An encoder rides on its own bearings on a motor shaft. Design the piece that keeps its body from turning, yet lets it follow the shaft.

- Datum: the shaft's axis; the part lies in a plane across it.
- Fixed side: two M2 screws at (±23.7, 0), on pads 4.4 mm wide and 8 mm long in y.
- Encoder side: two M2 screws at (0, ±18), on round pads 4 mm across.
- The encoder's boss, 22 mm across, passes through the middle.
- Room: inside a 53 mm bore. The fixed pads are flush with a rim of 48.4 mm bore; whatever moves must stay inside that rim. Along the axis only 1 mm is free on the encoder's side.
- Runout of 0.05 mm must load the bearings with less than 5 N. The shaft also floats by 0.16 mm along its axis.
- Bearing drag, at most 0.02 N m, must turn the body by far less than one count, 0.045 degrees.
- The body's angle must be adjustable by 2 degrees each way.
- 20,000 a year, up to 112 °C.

With 1 mm of depth, the spring has to be flat. I stamp it from hard 301 stainless strip, 0.3 mm thick.

A stiff ring with four spokes joins four thin beams that form a square. Two opposite beams lead to the fixed feet, the other two to the encoder. One pair bends when the body moves up and down, the other when it moves sideways. Turning the body pulls the beams lengthwise, where they are stiff.

Each beam is 0.6 mm wide, with about 11 mm free on either side of its middle. Four such halves give 4 x 12EI/L³, just under 40 N/mm, so 0.05 mm of runout costs 2 N. Along the axis the leaf is softer still.

Against turning I estimate 360 N m/rad, still to be tested. Drag of 0.02 N m then turns the body by 0.003 degrees.

The 24 mm bore clears the boss by 1 mm. Slots in the feet let the screws shift by 0.9 mm each way, about 2 degrees.

The model, in FreeCAD:

```python
"""Encoder leaf. A stiff frame between four thin beams: two lead to the feet, two to the encoder. It gives 40 N/mm radially, and holds 360 N m/rad."""

import FreeCAD as App
import Part
from FreeCAD import Vector

LEAF_T = 0.3
LEAF_D = 46.4
LEAF_BORE = 24
LEAF_RING_D = 31
LEAF_SPOKE_W = 7
LEAF_SCREW_R, LEAF_BEAM_W, LEAF_EYE_R, LEAF_NECK_W = 18, 0.6, 2, 3
FOOT_SCREW_R, FOOT_SLOT_L, FOOT_W, FOOT_L, SMALL_HOLE_D = 23.7, 4, 4.4, 8, 2.2
FOOT_SCREWS = [(FOOT_SCREW_R, 0), (-FOOT_SCREW_R, 0)]
LEAF_SCREWS = [(0, LEAF_SCREW_R), (0, -LEAF_SCREW_R)]

Z = Vector(0, 0, 1)


def plate(length, width):
    """A rectangle of the leaf's thickness, centred on the origin."""
    return Part.makeBox(length, width, LEAF_T, Vector(-length / 2, -width / 2, 0))


def disc(radius, x=0, y=0):
    """A disc of the leaf's thickness."""
    return Part.makeCylinder(radius, LEAF_T, Vector(x, y, 0))


def upright_edges(shape):
    """The straight edges through the thickness."""
    return [e for e in shape.Edges if e.BoundBox.ZLength > LEAF_T / 2]


inside = 2 * LEAF_SCREW_R - LEAF_BEAM_W
windows = plate(inside, inside)
# the ring's seam lies under a spoke, clear of the windows
windows = windows.cut(disc(LEAF_RING_D / 2).rotated(Vector(), Z, 45))
for angle in (45, -45):
    windows = windows.cut(plate(2 * LEAF_D, LEAF_SPOKE_W).rotated(Vector(), Z, angle))
windows = windows.removeSplitter()
windows = windows.makeFillet(0.4, upright_edges(windows))
for x, y in LEAF_SCREWS:
    ellipse = Part.Ellipse(Vector(x, y * (1 - LEAF_EYE_R / LEAF_SCREW_R), 0), 3, 1)
    windows = windows.fuse(Part.Face(Part.Wire(ellipse.toShape())).extrude(Vector(0, 0, LEAF_T)))
windows = windows.removeSplitter()
for x, y in LEAF_SCREWS:
    windows = windows.cut(disc(LEAF_EYE_R, x, y))

foot = plate(FOOT_W, FOOT_L)
foot = foot.makeFillet(1.5, upright_edges(foot))

slot_r = SMALL_HOLE_D / 2
slot_y = FOOT_SLOT_L / 2 - slot_r
slot_wire = Part.Wire([
    Part.LineSegment(Vector(slot_r, -slot_y, 0), Vector(slot_r, slot_y, 0)).toShape(),
    Part.Arc(Vector(slot_r, slot_y, 0), Vector(0, slot_y + slot_r, 0), Vector(-slot_r, slot_y, 0)).toShape(),
    Part.LineSegment(Vector(-slot_r, slot_y, 0), Vector(-slot_r, -slot_y, 0)).toShape(),
    Part.Arc(Vector(-slot_r, -slot_y, 0), Vector(0, -slot_y - slot_r, 0), Vector(slot_r, -slot_y, 0)).toShape(),
])
slot = Part.Face(slot_wire).extrude(Vector(0, 0, LEAF_T))  # trims the phasing

leaf = plate(inside + 2 * LEAF_BEAM_W, inside + 2 * LEAF_BEAM_W).common(disc(LEAF_D / 2))
leaf = leaf.fuse(plate(2 * FOOT_SCREW_R, LEAF_NECK_W))
for x, y in LEAF_SCREWS:
    leaf = leaf.fuse(disc(LEAF_EYE_R, x, y))
for x, y in FOOT_SCREWS:
    leaf = leaf.fuse(foot.translated(Vector(x, y, 0)))
leaf = leaf.removeSplitter()
for x, y in LEAF_SCREWS:
    leaf = leaf.cut(disc(SMALL_HOLE_D / 2, x, y))
for x, y in FOOT_SCREWS:
    leaf = leaf.cut(slot.translated(Vector(x, y, 0)))
leaf = leaf.cut(disc(LEAF_BORE / 2))
leaf = leaf.cut(windows)

result = leaf.removeSplitter()
Part.show(result)
```
